- Closes four key windows in the front of a laboratory pump against spills, and passes the finger's push to the switches behind.
- Datum, mm: centre line of the keypad, and height up its face.
- Windows in the case wall: 14 × 16, at ±9, heights 69 and 90.5.
- A 0.5 thick overlay, 45 wide, with the same windows is glued on in front.
- Switch plungers Ø3.5 at the windows' centres stand 0.1 behind this part. They travel 0.3 and need 2.6 N.
- Room: 45 wide, between a rocker switch that ends at height 49 and a knob's scale that starts at 118.
- A key should take no more than 5 N.
- Wiped with water and 70% ethanol; 3,000 a year.

The part has to seal and still bend 0.4 at the middle of each window. Stiffness grows with the cube of thickness. For PET held all round a 14 × 16 window, a 0.2 film asks about 1 N to bend that far. With the switch's 2.6 N that leaves 1.4 N of the 5 N for the film's stretching, which is to be tested. A film as thick as the overlay would ask about 16 N.

PET takes wiping with ethanol, and a plain outline needs only a steel-rule die.

One film covers all four windows, so no joint lies between keys. It measures 41 × 46 and is centred at height 80. That leaves at least 4 mm of glued margin outside the windows on every side and stays inside the overlay's width. The corners have a radius of 3, so they do not start to peel.

The model, in FreeCAD:

```python
"""Key film."""

import FreeCAD as App
import Part
from FreeCAD import Vector

KEY_FILM, KEY_FILM_T, KEY_FILM_AT = (41, 46), 0.2, (0, 80)
KEY_FILM_R = 3


def oblong(size, r, height, at=(0, 0)):
    corner = Vector(at[0] - size[0] / 2, at[1] - size[1] / 2, 0)
    box = Part.makeBox(size[0], size[1], height, corner)
    # the four upright edges
    uprights = [e for e in box.Edges if e.BoundBox.ZLength > height / 2]
    return box.makeFillet(r, uprights)


result = oblong(KEY_FILM, KEY_FILM_R, KEY_FILM_T, KEY_FILM_AT)
Part.show(result)
```
